Crossbeam of a small gantry, carrying its sideways axis. Datum: mid-length, mid-height, and the plane on which the guide rails lie; y runs back.
- Two rails, 15 mm wide and 370 mm long, at z ±36, with M3 screws every 40 mm. The head's thrust can pull one off with 790 N and press the other on.
- NEMA 23 motor, 76 mm long, behind the rails' plane at x 175, z 0. Belt idler in front at x -185, with 6 mm of adjustment.
- A 10 mm carriage plate runs 16 to 26 mm ahead of the datum and sticks out above and below. Shield the rails behind it.
- Two columns, tops at z -59, each 25 x 125 mm, from x 182 to 207 on either side and centred on y 84. Cables rise through them and leave upward into a cable chain.
- End plates of 5 mm bring the length to 420 mm.
- A sheet cover in front, on four M4 pillars at x ±201, z ±40, and one behind, through which the air units are screwed on too. A home sensor in front of the web at x -155.
- Two hoisting points for the 40 kg machine.
- 300 a year; one die at most.

The section is constant over 410 mm, so it is extruded in 6063-T6. It has 3,830 mm² of metal in an envelope of 159.5 x 118 mm; cut from solid, 80% would become chips.

It is a channel, open to the rear so that motor and cables can be fitted. The 12 mm web is the axis's bed. The rails' centrelines lie 13 mm from the floor and 17 mm from the roof, which support the web close to the 790 N.

Floor and roof run 13 mm forward of the web as 5 mm noses. They shield the rails and leave 3 mm to the carriage.

The floor is 10 mm thick and takes five M6 bolts into each column; the roof is 6 mm. Notches at the floor's ends admit the cables, and an opening in the roof lets them out. Lips at the rear take a cover's screws.

The hoisting threads, M8 and 14 mm deep, are over the web, because the roof alone is too thin.

After sawing, the rails' seats are milled, since an extruded face isn't flat enough for guides.

The model, in CadQuery:

```python
"""Beam. An extruded channel, open to the rear; its web is the bed of the X axis."""

import math
import cadquery as cq

SIDES = (-1, 1)
BASE_W = 420
TRAVEL, BED_T = 300, 12
BELT_CENTRES = 360
TENSION = 6
FORK_V = -2.5
FORK_HOLES = (8, 16)
MOTOR_HOLES = 47.14
MOTOR_PILOT = 38.1
GUIDE_15 = dict(w=15, pitch=40)
X_RAIL = 370
RAIL_PIN = (3, 8)  # each axis's datum rail is pushed against two pins
PRESS = 0.02  # the rail pins are this much larger than their holes
COLUMN_X, COLUMN_Y, COLUMN_L = 188, 359, 125
COLUMN_BOLT_PITCH, COLUMN_DOWELS, DOWEL_D = 46, (-34, 10), 5
FLANGE_BOLTS = (11, 101)
BEAM_WAY_Y = (324, 398)
BEAM_H, END_T = 118, 5
BEAM_L, BEAM_REAR = BASE_W - 2 * END_T, COLUMN_Y + COLUMN_L / 2
BEAM_Y, BEAM_FLOOR, BEAM_ROOF, BEAM_NOSE, BEAM_LIP = 275, 10, 6, (13, 5), (6, 11)
BEAM_COVER_SCREWS = (402, 80)
PILLAR_THREAD = 4
X_RAIL_OFF, X_BELT_X = 36, -5
EYE_THREAD, EYE_X = (8, 14), 180  # for two eye bolts DIN 580, by which the machine is hoisted
CHAIN_Y = 360
CHAIN_INSIDE = (30, 15)
CHAIN_FIXED_X = 45
CHAIN_END_HOLES = (22, 18)
COMB, COMB_X = (12, 46, 4), (-138, 85)  # strain relief at each end of the chain
AIR_FILTER_X = 140
AIR_FILTER_HOLES = 27
PITCH = {4: 0.7, 8: 1.25}
CLEARANCE = {5: 5.5, 6: 6.6}
CLIP_SIZES = {"driver": 7, "X": 10, "Z": 10}
CLIP_SCREW = 8
STANDOFF_THREAD = (4, 8)


def grid(dx, dy, x=0, y=0):
    return [(x + a * dx / 2, y + b * dy / 2) for a in SIDES for b in SIDES]


def pair(dx, dy=0, x=0, y=0):
    return [(x + s * dx / 2, y + s * dy / 2) for s in SIDES]


def rail_holes(guide, length):
    count = int((length - guide["w"] + 2) // guide["pitch"]) + 1
    return [(k - (count - 1) / 2) * guide["pitch"] for k in range(count)]


def clip_seat(name, x, y, way):
    """The screw of a clip at x, y; it lies along way from the cable."""
    reach = (CLIP_SIZES[name] / 2 + CLIP_SCREW) / math.hypot(*way)
    return x + reach * way[0], y - BEAM_Y + reach * way[1]


half, depth = BEAM_H / 2, BEAM_REAR - BEAM_Y
floor, roof, lip = BEAM_FLOOR - half, half - BEAM_ROOF, depth - BEAM_LIP[0]
column_y, chain_y = COLUMN_Y - BEAM_Y, CHAIN_Y - BEAM_Y


def channel(y, z):
    """A bar as long as the beam, with y and z (from, to)."""
    return cq.Workplane("XY", origin=(0, y[0], z[0])).box(BEAM_L, y[1] - y[0], z[1] - z[0], centered=(True, False, False))


# Section
nose = channel((-BEAM_NOSE[0], 0), (BEAM_NOSE[1] - half, half - BEAM_NOSE[1])).edges("|X and >Y").fillet(1)
inside = channel((BED_T, lip), (floor, roof)).edges("|X and <Y").fillet(4).edges("|X and >Y").fillet(1)
opening = channel((lip, depth), (floor + BEAM_LIP[1], roof - BEAM_LIP[1]))
beam = channel((-BEAM_NOSE[0], depth), (-half, half)).cut(nose).cut(inside.union(opening))

# Faces from which the holes are made
web = cq.Workplane("XZ")
floor_top = cq.Workplane("XY", origin=(0, 0, floor))
roof_top = cq.Workplane("XY", origin=(0, 0, half))
lips = cq.Workplane("XZ", origin=(0, lip, 0))

# Belt axis: NEMA 23 mount, tension slot, rail pins, and the home sensor's screws and lead
motor_x = X_BELT_X + BELT_CENTRES / 2
fork_x = X_BELT_X - TRAVEL / 2
beam = (
    beam.copyWorkplane(web)
    .pushPoints([(motor_x, 0)]).hole(MOTOR_PILOT + 0.1, BED_T)
    .pushPoints([(X_BELT_X + 1 - BELT_CENTRES / 2, 0)]).slot2D(CLEARANCE[5] + TENSION, CLEARANCE[5]).cutBlind(-BED_T)
    .pushPoints([(fork_x + 31, FORK_V)]).slot2D(16, 6).cutBlind(-BED_T)
    .pushPoints(pair(280, 0, 0, -X_RAIL_OFF - (GUIDE_15["w"] + RAIL_PIN[0]) / 2)).hole(RAIL_PIN[0] - PRESS, BED_T + 1)
    .pushPoints(grid(MOTOR_HOLES, MOTOR_HOLES, motor_x)).hole(4, BED_T)
    .pushPoints([(fork_x + u, FORK_V) for u in FORK_HOLES]).hole(3, BED_T)
)

# wire ways from the columns
way = cq.Workplane("XY").box(22, BEAM_WAY_Y[1] - BEAM_WAY_Y[0], BEAM_FLOOR).edges("|Z").fillet(4)
for s in SIDES:
    beam = beam.cut(way.translate((s * BEAM_L / 2, sum(BEAM_WAY_Y) / 2 - BEAM_Y, (floor - half) / 2)))

# to the chain
window = cq.Workplane("XY").box(54, CHAIN_INSIDE[0] + 4, BEAM_ROOF).edges("|Z").fillet(6)
beam = beam.cut(window.translate((COMB_X[1] + 35, chain_y, (roof + half) / 2)))

# Web: cover pillars and rails
beam = (
    beam.copyWorkplane(web)
    .pushPoints(grid(*BEAM_COVER_SCREWS)).hole(PILLAR_THREAD, BED_T)
    .pushPoints([(x, s * X_RAIL_OFF) for s in SIDES for x in rail_holes(GUIDE_15, X_RAIL)]).hole(3, BED_T)
)

# Floor: dowels, standoffs and the bolts to the columns
STANDOFFS = [
    clip_seat("driver", 85, 356, (0, -1)),
    clip_seat("driver", -28, 346, (0.1, -1)),
    clip_seat("driver", -142, 336, (0, -1)),
    clip_seat("X", 150, 385, (0, 1)),
]
BEAM_BOLTS = [(0, 0), *pair(0, 2 * COLUMN_BOLT_PITCH), *pair(0, FLANGE_BOLTS[1], FLANGE_BOLTS[0])]
beam = (
    beam.copyWorkplane(floor_top)
    .pushPoints([(s * COLUMN_X, column_y + y) for s in SIDES for y in COLUMN_DOWELS]).hole(DOWEL_D, BEAM_FLOOR)
    .pushPoints(STANDOFFS).hole(STANDOFF_THREAD[0], BEAM_FLOOR)
    .pushPoints([(s * (COLUMN_X + x), column_y + y) for s in SIDES for x, y in BEAM_BOLTS]).hole(CLEARANCE[6], BEAM_FLOOR)
)

# Roof: eye bolts, whose drill runs two pitches past the thread, then chain, comb and cable clip
eyes = pair(2 * EYE_X, 0, 0, BED_T / 2)
beam = (
    beam.copyWorkplane(roof_top)
    .pushPoints(eyes).hole(EYE_THREAD[0], EYE_THREAD[1])
    .pushPoints(eyes).hole(EYE_THREAD[0] - PITCH[8], EYE_THREAD[1] + 2 * PITCH[8])
    .pushPoints(pair(0, CHAIN_END_HOLES[1], CHAIN_FIXED_X + CHAIN_END_HOLES[0], chain_y)).hole(3, BEAM_ROOF)
    .pushPoints(pair(0, COMB[1] - 7, COMB_X[1], chain_y)).hole(3, BEAM_ROOF)
    .pushPoints([clip_seat("Z", 163, 360, (-0.25, 1))]).hole(4, BEAM_ROOF)
)

# Ends: blind threads that end 1.5 pitches past the screws' tips
END_SPOTS = [(BED_T / 2, s * 52) for s in SIDES] + [(BEAM_WAY_Y[1] + 4 - BEAM_Y, BEAM_FLOOR / 2 + 0.5 - half)]
thread_depth = math.ceil(2 * (12 - END_T + 1.5 * PITCH[4])) / 2
for s in SIDES:
    end = cq.Workplane(cq.Plane(origin=(s * BEAM_L / 2, 0, 0), xDir=(0, s, 0), normal=(s, 0, 0)))
    spots = [(s * y, z) for y, z in END_SPOTS]
    beam = (
        beam.copyWorkplane(end)
        .pushPoints(spots).hole(4, thread_depth)
        .pushPoints(spots).hole(4 - PITCH[4], thread_depth + 2 * PITCH[4])
    )

# Lips: back cover, air parts and air filter
LIP_ROWS = (floor + BEAM_LIP[1] / 2, roof - BEAM_LIP[1] / 2)
BACK_SPOTS = [
    *[(x, z) for z in LIP_ROWS for x in (-170, 170)],
    *[(x, LIP_ROWS[0]) for x in (-110, -20, 100)],
    *pair(AIR_FILTER_HOLES, 0, AIR_FILTER_X, LIP_ROWS[1]),
]
beam = beam.copyWorkplane(lips).pushPoints(BACK_SPOTS).hole(4, BEAM_LIP[0])

result = beam
```
